Job: carry a syringe's plunger up and down. The carriage rides on two Ø6 steel rods and is driven by a lead screw between them. Six per machine, 720 a year.

Datum: the screw's axis. The rods stand at x ±16.5. The screw's nut has a Ø22 flange, 3.5 mm thick, that lies on top and can enter an opening in the upper shelf, a body Ø10.2 × 10 that goes down into the carriage, and two M3 threads on radius 8, at 45° and 225°. The plunger's pin screws into the front face, 17 mm before the axis, with an M5 stud 11.5 mm long and a Ø16 flange.

The plunger pulls or pushes with 150 N, 39 mm in front of the screw. Travel is 30 mm between two shelves 56 mm apart; leave 1 mm at each end. The next pump is 45 mm away, and the shelves end 22 mm behind the axis. No lubricant, please: acid vapour is about.

The offset load is the problem: 150 N at 39 mm tilts the carriage with 5.9 N m, and the rods must take that over its height. A taller carriage means lower side forces and less friction. Between the shelves, 56 less 30 of travel less 2 of clearance leaves 24 mm, and I use all of it. The side forces are then about 240 N, shared by two rods.

PVDF runs dry on steel, so it is both body and bearing. Acetal does that too, but strong acids attack acetal, and their vapour would in time make it craze and crack. PVDF withstands them. It costs several times as much, but each carriage takes only 33 cm³ of it. It is milled from a block, with rod holes reamed to 6.1 mm.

The width is 43 mm, 2 mm short of the pump pitch. Only about 2 mm of wall remains outside each rod hole.

The nut's body drops into a 10.5 mm bore. Its two screws come from below, with heads sunk 3 mm so that they don't meet the shelf. The M5 thread in front, at mid-height, runs right into that bore and takes the whole stud.

The model, in build123d:

```python
"""Pump carriage, milled from PVDF: acid vapour would crack acetal."""

import math
from build123d import *

UP = (0, 0, 1)
DOWN = (0, 0, -1)
FRONT = (0, -1, 0)
MIDDLE = [(0, 0)]
CUT = Mode.SUBTRACT


def polar(r, *angles, about=(0, 0)):
    return [(about[0] + r * math.cos(math.radians(a)), about[1] + r * math.sin(math.radians(a))) for a in angles]


CLEAR = {2.5: 2.9, 3: 3.4, 4: 4.5, 5: 5.5, 6: 6.6}
SCREW_Y = 24
ROD_X = 16.5
CARRIAGE = (43, 32, 24)
CARRIAGE_Y = 7
PUMP_NUT_R = 8


def on(spots, z, way=UP):
    return [Pos(x, y, z) * (Rot() if way == UP else Rot(180, 0, 0)) for x, y in spots]


def on_wall(spots, y, way=FRONT):
    """Places at (x, z) on an upright wall."""
    return [Pos(x, y, z) * Rot(90 if way == FRONT else -90, 0, 0) for x, z in spots]


def slab(xs, ys, zs, mode=Mode.ADD):
    with Locations(tuple(sum(v) / 2 for v in (xs, ys, zs))):
        Box(*[abs(v[1] - v[0]) for v in (xs, ys, zs)], mode=mode)


def turned(*points, mode=Mode.ADD):
    """Revolves the outline (diameter, z) about Z; a third number rounds that corner."""
    with BuildSketch(Plane.XZ) as section:
        Polygon(*[(p[0] / 2, p[1]) for p in points], align=None)
        for d, z, r in (p for p in points if len(p) == 3):
            fillet(section.vertices().sort_by_distance((d / 2, z))[0], r)
    revolve(section.sketch, Axis.Z, mode=mode)


def hole(places, *steps):
    """Cuts a hole of (diameter, depth) steps into the face at each place."""
    with BuildPart() as cutter:
        turned((0, 0), *[(d, -depth) for d, depth in steps], *([(0, -steps[-1][1])] if steps[-1][0] else []))
    with Locations(*places):
        add(cutter.part, mode=CUT)


def drill(places, d, depth):
    hole(places, (d, 0), (d, depth))


def counterbore(places, d, sunk, bore, depth):
    hole(places, (d, 0), (d, sunk), (bore, sunk), (bore, depth))


def both(size, about=0):
    return (about - size / 2, about + size / 2)


def pair(at, half, tall=False):
    return [(at[0] + s * half * (not tall), at[1] + s * half * tall) for s in (-1, 1)]


wide, deep, high = CARRIAGE
with BuildPart() as part:
    slab(both(wide), (CARRIAGE_Y - SCREW_Y, CARRIAGE_Y - SCREW_Y + deep), (0, high))
    drill(on(MIDDLE, high), 10.5, high)
    drill(on(pair((0, 0), ROD_X), high), 6.1, high)
    counterbore(on(polar(PUMP_NUT_R, 45, 225), 0, DOWN), 6, 3, CLEAR[3], high)
    drill(on_wall([(0, high / 2)], CARRIAGE_Y - SCREW_Y), 5, 14)

result = part.part
```
